- Four of these hold a diver's waist belt away from the back plate of a leg frame, so that the frame's hip hinges line up with the hips.
- Distance from the plate's front face to the belt: 65 mm.
- The plate is 10 mm thick with 4.5 mm holes. The belt and its keeper are 3.5 mm thick together, also with 4.5 mm holes. Both are fixed by M4 screws, put in from behind the plate and from the diver's side.
- The nearest two spacers are 17.9 mm apart, centre to centre.
- Together the four carry 130 N across their length. It acts 131 mm beyond the belt, so each is also pulled or pushed by up to 500 N.
- Immersed in sea water and rinsed afterwards.
- Needed: 80 a year.

This is a strut with a screw at each end. I turn it from 12 mm bar in 6061-T6, faced to 65 mm, with an M4 thread 12 mm deep in both ends. The middle stays solid.

The load sets the diameter loosely. Each spacer takes 130/4 = 33 N sideways. If the belt end gave no support, that would bend the plate end by 33 x 65 = 2.1 N·m. Round the threaded hole a 12 mm bar then sees about 13 MPa, and the 500 N along it adds 5 MPa.

The broad end face matters more, because it keeps the joint from rocking on a single M4 screw. The closest pair still has 5.9 mm between them.

Both ends are alike, so it can't be fitted the wrong way round. A 0.4 mm chamfer takes off the sharp edges.

Bare aluminium would corrode in sea water, fastest round stainless screws. So I have the spacer anodised, and the stainless M4 screws go in with medium thread lock, which also keeps the water out of the threads.

The part in FreeCAD (millimetres):

```python
"""Belt spacer."""

import FreeCAD as App
import Part
from FreeCAD import Vector

PITCH = {3: 0.5, 4: 0.7, 5: 0.8, 6: 1, 8: 1.25}  # metric coarse
LEAD_IN = 0.4
SPACER_D, SPACER_L, SPACER_THREAD = 12, 65, 12  # the belt stands off the plate, so that the hip hinges lie at the diver's hips
Z = Vector(0, 0, 1)


def hole(d, depth, point, normal):
    return Part.makeCylinder(d / 2, depth, point, -normal)


def drilled_depth(m, thread):
    return thread + 1.7 * PITCH[m]


def blind_thread(m, thread, point, normal):
    return hole(m, thread, point, normal).fuse(hole(m - PITCH[m], drilled_depth(m, thread), point, normal))


spacer = Part.makeCylinder(SPACER_D / 2, SPACER_L)
spacer = spacer.makeChamfer(LEAD_IN, [e for e in spacer.Edges if isinstance(e.Curve, Part.Circle)])
for point, normal in ((Vector(0, 0, SPACER_L), Z), (Vector(0, 0, 0), -Z)):
    spacer = spacer.cut(blind_thread(4, SPACER_THREAD, point, normal))

result = spacer.removeSplitter()
Part.show(result)
```
